Design the seat between a linear guide rail and the welded hollow beam that carries it. The rail is 1,720 mm long and 23 wide, with 29 holes for M6 at 60 mm pitch, centred on its length; its screws reach 12 mm below its underside. The rail must be held straight sideways as well as flat. Its guide blocks overhang it on both sides, with their lowest faces 5.5 mm above the rail's underside. The beam's top is 100 mm wide, has a 4 mm wall, and is not flat after welding. A carriage reverses on the rail 30 times a minute and loads a block with up to about 4.5 kN, down or up. Two rails per machine make 24 a year.

The beam's 4 mm wall is too thin for the rail's threads and too uneven for its seat, so the pad has to supply both. I use S235 flat bar because it welds to the beam, and leave the accurate faces until the frame is welded. Then both pads' seats and shoulders are milled in one clamping, which makes them parallel to each other.

The bar is 40 mm wide and 25 high. Milling leaves a 22 mm seat and, along one side, a shoulder 3 mm high and 8.5 wide. The shoulder's face is 11.5 mm from the centreline, so the 23 mm rail lies centred when pushed against it. At 3 mm it passes 2.5 mm under the guide blocks.

The M6 threads are 13.5 mm deep for the screws' 12. With the drill's run-out and point the holes end 18 mm down, which leaves 4 mm of pad under them, so they never break into the beam.

The part in build123d (millimetres):

```python
"""Rail pad."""

import math
from functools import cache
from build123d import *

PITCH = {3: 0.5, 4: 0.7, 5: 0.8, 6: 1, 8: 1.25, 10: 1.5, 12: 1.75, 16: 2}
CORE = {3: 2.5, 4: 3.3, 5: 4.2, 6: 5, 8: 6.8, 10: 8.5, 12: 10.2, 16: 14}
PAD_WIDTH, PAD_HEIGHT, PAD_SHOULDER, PAD_TAP = 40, 22, 3, 13.5  # each rail is pushed against its pad's shoulder
RAIL_WIDTH = 23
RAIL_LENGTH = 1720
RAIL_PITCH = 60
RAIL_HOLES = 29
RAIL_SCREW_Y = [(k - (RAIL_HOLES - 1) / 2) * RAIL_PITCH for k in range(RAIL_HOLES)]


def block(x, y, z, mode=Mode.ADD):
    """A box between the given spans."""
    with Locations((x[0], y[0], z[0])):
        Box(x[1] - x[0], y[1] - y[0], z[1] - z[0], align=Align.MIN, mode=mode)


def about(size, middle=0):
    return middle - size / 2, middle + size / 2


def turned(outline):
    """The solid that an outline of (radius, z) sweeps about Z."""
    with BuildPart() as part:
        with BuildSketch(Plane.XZ):
            Polygon(*outline, align=None)
        revolve(axis=Axis.Z)
    return part.part


def drill_point(d):
    return d / 2 / math.tan(math.radians(59))


def blind(places, d, depth, thread=False):
    """Drilled holes that go down from each place; with a thread, depth is the thread's and the drill goes three pitches on."""
    core, bottom = (CORE[d], depth + 3 * PITCH[d]) if thread else (d, depth)
    step = [(d / 2, -depth), (core / 2, -depth)] if thread else []
    hole = turned([(0, 0), (d / 2, 0), *step, (core / 2, -bottom), (0, -bottom - drill_point(core))])
    add([place * hole for place in places], mode=Mode.SUBTRACT)


def at(x, y, z, up=(0, 0, 1), along=None):
    """A place by its origin and the ways in which its Z and X point."""
    along = along or ((0, 1, 0) if up[0] else (1, 0, 0))
    return Plane(origin=(x, y, z), x_dir=along, z_dir=up).location


@cache
def make_rail_pad():
    with BuildPart() as part:
        block(about(RAIL_LENGTH), about(PAD_WIDTH), (0, PAD_HEIGHT + PAD_SHOULDER))
        block(about(RAIL_LENGTH), (-PAD_WIDTH / 2, RAIL_WIDTH / 2), (PAD_HEIGHT, PAD_HEIGHT + PAD_SHOULDER), Mode.SUBTRACT)
        blind([at(x, 0, PAD_HEIGHT) for x in RAIL_SCREW_Y], 6, PAD_TAP, thread=True)
    return part.part


result = make_rail_pad()
```
